- Holds two lit eye boards behind the dark visor of a robot's head, and hides everything else in there.
- Datum: the neck's axis, at the flat seat in the bottom of the head.
- Seat: three M4 screws on a 21 mm radius, one straight behind the axis. A cable rises through a 20 mm hole in the middle and must not touch a sharp edge.
- Eye centres: 62 mm above the seat, 80 mm to each side.
- Boards: 108 × 80 mm, with M3 holes 98 × 70 mm apart. The dots light in the middle of each board, inside its screws.
- The visor's inner face is 120 mm ahead of the axis. Its clear part is an oval of 362 × 122 mm.
- Room for the bracket there: an oval of 420 × 138 mm.
- The head turns at 90° a second, so the boards must not shake.
- 200 a year.

Anything pale behind a smoked visor shows when the eyes light up. The bracket is therefore both holder and mask: an upright oval of 390 × 132 mm, cut flat near the bottom, larger than the visor's clear part at the top and the sides. It is 2 mm aluminium with black powder coat.

The mask's flat edge lies 57 mm below the eye centres, and the visor is clear down to 61 mm. The foot's bend covers the rest, down to 62 mm. A foot 72 mm wide would leave a slit up to 2.8 mm high and 28 mm long open on each side, and the head's white inside would show through it. At the height of the flat edge the visor's clear part is 129 mm wide, so a foot of 140 mm closes both slits.

That holds for a level look. Most people look down on the robot, and a look that falls by more than 6° passes under the bend to the white bottom of the head. The designer of the head's bottom is therefore asked to paint its whole inside matt black, except where it is glued.

Two windows of 88 × 62 mm show the lit dots, and the sheet round them covers the boards' screws and edges. Pressed-in standoffs hold each board behind the plate at four points, so the screws go in from the back.

The foot, 140 mm wide, is bent backward from the same sheet and reaches 34 mm past the neck's axis. The three screws that hold the head's base to the neck clamp it too, so it needs no fixings of its own. One bend joins mask and foot.

The hole for the cable is 30 mm. The cable rests against the 20 mm bore below and stays clear of the sheet's edge.

CAD program (OpenSCAD, mm):

```openscad
// Eye bracket. The origin lies on the neck's axis at the height of the eye centres, 62 mm above the seat; the head faces -y.

$fn = 96;

SIDES = [1, -1];
CLEAR = 4.5;  // M4 clearance hole, ISO 273
CLINCH = 4.2;  // M3 clinch hole
VISOR = [181, 61];
EYE_X = 80;
EYE_WINDOW = [88, 62];
EYE_HOLES = [49, 35];
EYE_PLATE_Y = -114;
HEAD_FLOOR = -62;
NECK_BORE = 18;
SHEET = 2;
BEND_RADIUS = 2;  // inside

function arc(centre, r, start, end, steps = 24) =
    [for (k = [0:steps])
        let (a = start + (end - start) * k / steps)
        centre + r * [cos(a), sin(a)]];

module rounded_rectangle(size, r) {
    offset(r = r)
        square([size[0] - 2 * r, size[1] - 2 * r], center = true);
}

// Drawn in (x, z)
module mask_outline() {
    bottom = HEAD_FLOOR + 5;
    difference() {
        intersection() {
            scale([VISOR[0] + 14, VISOR[1] + 5])
                circle(r = 1, $fn = 360);
            translate([-250, bottom])
                square([500, 200]);
        }
        for (s = SIDES)
            translate([s * EYE_X, 0])
                rounded_rectangle(EYE_WINDOW, 2);
    }
}

// Drawn in (y, z)
module fold_section() {
    outer = BEND_RADIUS + SHEET;
    centre = [EYE_PLATE_Y + outer, HEAD_FLOOR + outer];
    polygon(concat(
        [[EYE_PLATE_Y, -45]],
        arc(centre, outer, 180, 270),
        [[34, HEAD_FLOOR], [34, HEAD_FLOOR + SHEET]],
        arc(centre, BEND_RADIUS, 270, 180),
        [[EYE_PLATE_Y + SHEET, -45]]
    ));
}

module head_holes() {
    for (k = [0:2])
        rotate([0, 0, 90 + 120 * k])
            translate([21, 0, HEAD_FLOOR - 5])
                cylinder(d = CLEAR, h = SHEET + 10);
}

module eye_holes() {
    for (s = SIDES, i = SIDES, j = SIDES)
        translate([s * EYE_X + i * EYE_HOLES[0], EYE_PLATE_Y + SHEET + 1, j * EYE_HOLES[1]])
            rotate([90, 0, 0])
                cylinder(d = CLINCH, h = SHEET + 2);
}

difference() {
    union() {
        translate([0, EYE_PLATE_Y + SHEET, 0])
            rotate([90, 0, 0])
                linear_extrude(height = SHEET)
                    mask_outline();
        // so wide that its bend covers the visor's clear part below the mask's flat edge
        translate([-70, 0, 0])
            rotate([90, 0, 90])
                linear_extrude(height = 140)
                    fold_section();
    }
    head_holes();
    // the cable runs on the base's bore, clear of this edge
    translate([0, 0, -70])
        cylinder(d = NECK_BORE + 12, h = 20);
    eye_holes();
}
```
